A toy robot's two legs swing from a hip block. This part couples them, so that one thigh goes forward exactly as the other goes back. Datum: the robot's middle plane and the level of the hip axis.

- Pivot: two bores of 4.15 mm in the hip block, in line fore and aft on the datum. The block is in two halves, which meet on the middle plane, through both bores, and close round the part. The faces they open from are 5.5 mm apart; the walls are about 1.2 mm thick.
- Thighs: each has a level slot 4.95 mm high, with walls from 19.5 to 22.9 mm out from the middle. The slots move 3.6 mm up and down, always opposite, and tilt by 20°.
- The part passes a window in each end wall of the block, 16.2 to 18.8 mm out, 4.8 mm wide and 10.9 mm high. The windows' ends must stop it at full travel.
- Load: 92 N at both slots at once, in the same direction, when a child shoves the toy.
- Hip block and thighs are ABS. Greased, indoors. 100,000 a year.

The part is a beam on a central pivot with 92 N at each end. It also slides in both slots, so I mould it in acetal, which is strong and runs well on ABS.

The ends are 4.8 mm balls at 21.3 mm, because the slots tilt while the beam turns; flat ends would jam. The beam is 4 mm thick to pass the windows, and the balls are flattened to the same 4 mm. Its depth tapers from 10.6 mm at the pivot to 4.1 mm at the balls' necks, which keeps the stress fairly even: 28 MPa in the middle and 35 MPa at the worst section, about 13 mm out. The taper is 9.2° a side and the beam turns 9.8°, so its edge lies almost flat on the window's end at the stop.

Trunnions of 4 mm are moulded on. Low bosses round them take up the 5.5 mm gap, so only they rub. A 1.3 mm hole cores the pivot.

The part in build123d (millimetres):

```python
"""Rocker."""

import math
from functools import cache
from build123d import *

DRAFT = 1


def slope(degrees):
    return math.tan(math.radians(degrees))


def box(x0, x1, y0, y1):
    return [(x0, y0), (x1, y0), (x1, y1), (x0, y1)]


def grown(outline, by):
    """An outline moved outward, with mitred corners."""
    points = [Vector(p[0], p[1]) for p in outline]
    area = sum(a.cross(b).Z for a, b in zip(points, points[1:] + points[:1]))
    normals = [(b - a).cross(Vector(0, 0, area)).normalized() for a, b in zip(points, points[1:] + points[:1])]
    moved = [p + (m + n) * (by / (1 + m.dot(n))) for p, m, n in zip(points, normals[-1:] + normals, normals)]
    return [(p.X, p.Y) for p in moved]


def loop(outline, z=0, r=0):
    """A closed wire at height z, its corners rounded by r as far as the sides allow."""
    points = [Vector(p[0], p[1], z) for p in outline]
    if not r:
        return Wire.make_polygon(points)
    arcs = []
    for a, p, b in zip(points[-1:] + points, points, points[1:] + points[:1]):
        u, v = (a - p).normalized(), (b - p).normalized()
        half = math.acos(u.dot(v)) / 2
        reach = min(r / math.tan(half), 0.47 * (a - p).length, 0.47 * (b - p).length)
        arcs.append((p + u * reach, p + (u + v).normalized() * (reach * (1 - math.sin(half)) / math.cos(half)), p + v * reach))
    return Wire([e for arc, after in zip(arcs, arcs[1:] + arcs[:1])
                 for e in (Edge.make_three_point_arc(*arc), Edge.make_line(arc[2], after[0]))])


def prism(outline, z0, z1, lean=DRAFT, r=0):
    """A drafted block: the outline at z0, narrowing toward z1 by lean (widening, if that is negative)."""
    return Solid.make_loft([loop(outline, z0, r), loop(grown(outline, -abs(z1 - z0) * slope(lean)), z1, r)], ruled=True)


def rod(at, d, z0, z1, lean=DRAFT):
    """A drafted boss or hole: d across at z0, narrowing toward z1 by lean."""
    high, foot = abs(z1 - z0), Plane((at[0], at[1], z0), x_dir=(1, 0, 0), z_dir=(0, 0, z1 - z0))
    return Solid.make_cone(d / 2, d / 2 - high * slope(lean), high, foot) if lean else Solid.make_cylinder(d / 2, high, foot)


ROCKER_REACH = 21.3
ROCKER_BALL_D = 4.8
TRUNNION_D = 4
ROCKER_DEEP = 10.6
ROCKER_NECK_D = 4.1
ROCKER_T = 4


@cache
def make_rocker():
    """A seesaw with a ball in each thigh: as one leg goes forward the other goes back, and the torso stays between the feet"""
    r, neck = ROCKER_BALL_D / 2, ROCKER_NECK_D / 2
    root = (ROCKER_REACH - math.sqrt(r * r - neck * neck), neck)
    with BuildPart() as rocker:
        with BuildSketch():
            with BuildLine():
                Polyline((0, 0), (0, ROCKER_DEEP / 2), root)
                ThreePointArc(root, (ROCKER_REACH, r), (ROCKER_REACH + r, 0))
                Line((ROCKER_REACH + r, 0), (0, 0))
            make_face()
            mirror(about=Plane.YZ)
        revolve(axis=Axis.X)
        for side in (1, -1):
            add(prism(box(-30, 30, -6, 6), side * ROCKER_T / 2, side * 6, 0), mode=Mode.SUBTRACT)
            add([rod((0, 0), TRUNNION_D + 1.4, side, side * (ROCKER_T / 2 + 0.55)), rod((0, 0), TRUNNION_D, side * 2.5, side * 4.1)])
            add(rod((0, 0), 1.3, 0, side * 5, -1), mode=Mode.SUBTRACT)
    return rocker.part


result = make_rocker()
```
